Each digit of a motion-therapy glove is held to its driven backing by a cover over the fingertip. The backing is a flat strip 24 mm wide with a rounded end, and the cover is sewn round its edge. Measured back from that end, the digit bends by up to 45 degrees at 25 mm and again at 44 mm, and both joints should be held. Rivet plates 8 mm wide stand 1.4 mm proud of the strip's inner face, toward the finger: a long one from 5 to 19.5 mm back, and round ones centred at 34 and 53 mm. A medium fingertip is about 18 mm wide and 14 mm thick, and thicker fingers must still go in. When the glove opens the hand, the cover lifts the fingertip with up to 8 N. It sits on damp skin, and 100,000 are used a year.

Only the pad side needs covering, because the strip closes the back. The pocket is therefore an open half shell of 1.5 mm stretch fabric, drawn over a fingertip-shaped last and then trimmed at its seam and mouth. The stretch lets it admit a thicker finger. It does not take up the bending: as the digit curls, the pad side shortens by 12 to 14 mm at each joint (45 degrees at 15 to 17.5 mm from the outer face of the 2 mm strip, which keeps its length), and the soft cloth folds there.

It is 58 mm long, so its mouth lies 14 mm behind the second joint. Outside it is 24 mm wide at the seam, to match the strip, and 17 mm deep. That leaves 21 mm by 15.5 mm inside, but the full depth begins only some 39 mm back. At the first joint it is about 13 mm, and at 19 mm, over the end of the long rivet plate, about 10 mm is left. A fingertip of 18 by 14 mm therefore goes in only as the sides draw in and the cloth stretches.

The section narrows toward the pad, and the underside slopes up to the nose as a fingertip does. This keeps loose cloth from gathering in front of the finger, where it would dull the user's touch.

The part in FreeCAD (millimetres):

```python
"""Pocket, drawn pad up: its seam with the strip lies at z = 0, and z runs toward the pad."""

import FreeCAD as App
import Part
from FreeCAD import Vector

THIN = 1.5
FINGER_W = 24
POCKET_L = 58
POCKET_ROWS = ((0, 12, 0), (5, 11.8, 4), (9.5, 10.5, 11), (13, 8.2, 20), (16, 5, 31), (17, 2.5, 38))  # depth, half width, nose set back


def slot(radius, front, back, z):
    """A slot along y, from its nose at y = front to its tail at y = back."""
    a = Vector(radius, back + radius, z)
    b = Vector(radius, front - radius, z)
    c = Vector(-radius, front - radius, z)
    d = Vector(-radius, back + radius, z)
    return Part.Wire([
        Part.LineSegment(a, b).toShape(),
        Part.Arc(b, Vector(0, front, z), c).toShape(),
        Part.LineSegment(c, d).toShape(),
        Part.Arc(d, Vector(0, back, z), a).toShape(),
    ])


def fingertip(inset):
    """The pad of a finger, nose at y = 0, running on past the pocket's mouth; inset: how far under the pocket's outside."""
    depth = POCKET_ROWS[-1][0]
    sections = []
    for z, half, nose in POCKET_ROWS:
        side = inset * (1 - 0.6 * (z / depth) ** 3)
        sections.append(slot(half - side, -nose - side, -(POCKET_L + 2 * FINGER_W), z * (1 - inset / depth)))
    return Part.makeLoft(sections, True, False, False, 8)  # solid, smooth, open, degree up to 8


outside, inside = fingertip(0), fingertip(THIN)
room = Part.makeBox(2 * FINGER_W, POCKET_L + 5, POCKET_ROWS[-1][0] + 10, Vector(-FINGER_W, -POCKET_L, -5))
pocket = outside.common(room).cut(inside)

result = pocket
Part.show(result)
```
